A toy engine's cab needs a roof, 500 a year. It is a handhold, and a child's palm presses on it.

- It glues to a flat top 31.5 mm long and 39 mm wide: a solid block with a board on each side.
- The dome ahead of it rises 11 mm above this seat. The roof should come within 2 mm of the same height, so that a palm bears on both.
- Loads: 50 N down, 90 N tug.
- Tunnels leave 31 mm above the seat.
- It should look like the arched roof of a steam engine and cover the joints below it.
- Edges under the palm must be rounded.

With a solid block underneath, the roof need not span anything, so it can be a solid beech cap. The full seat gives 31.5 x 39 = 1,230 mm² of glue, and a 90 N tug averages under 0.1 MPa.

The crown is 12 mm above the seat, 1 mm over the dome, so the palm finds both. The arch falls to 3 mm eaves, which keep the edges from being thin and fragile.

It measures 35 x 42 mm. That is 1.5 mm past the boards on each side and 3.5 mm longer than the seat, enough to hide the joints and allow for placing by hand.

The section is constant along the grain, so it is sawn from strip and the arch is routed. The two curved end edges get a 1 mm radius for the hand.

CAD program (CadQuery, mm):

```python
"""Roof."""

import cadquery as cq

ROOF_L = 35
ROOF_W = 42
ROOF_EAVE = 3
ROOF_H = 12
ROOF_EDGE_R = 1

half = ROOF_W / 2
roof = (
    cq.Workplane("YZ", origin=(-ROOF_L / 2, 0, 0))
    .moveTo(-half, ROOF_EAVE)
    .lineTo(-half, 0)
    .lineTo(half, 0)
    .lineTo(half, ROOF_EAVE)
    .threePointArc((0, ROOF_H), (-half, ROOF_EAVE))
    .close()
    .extrude(ROOF_L)
    .edges("%CIRCLE")
    .fillet(ROOF_EDGE_R)
)

result = roof
```
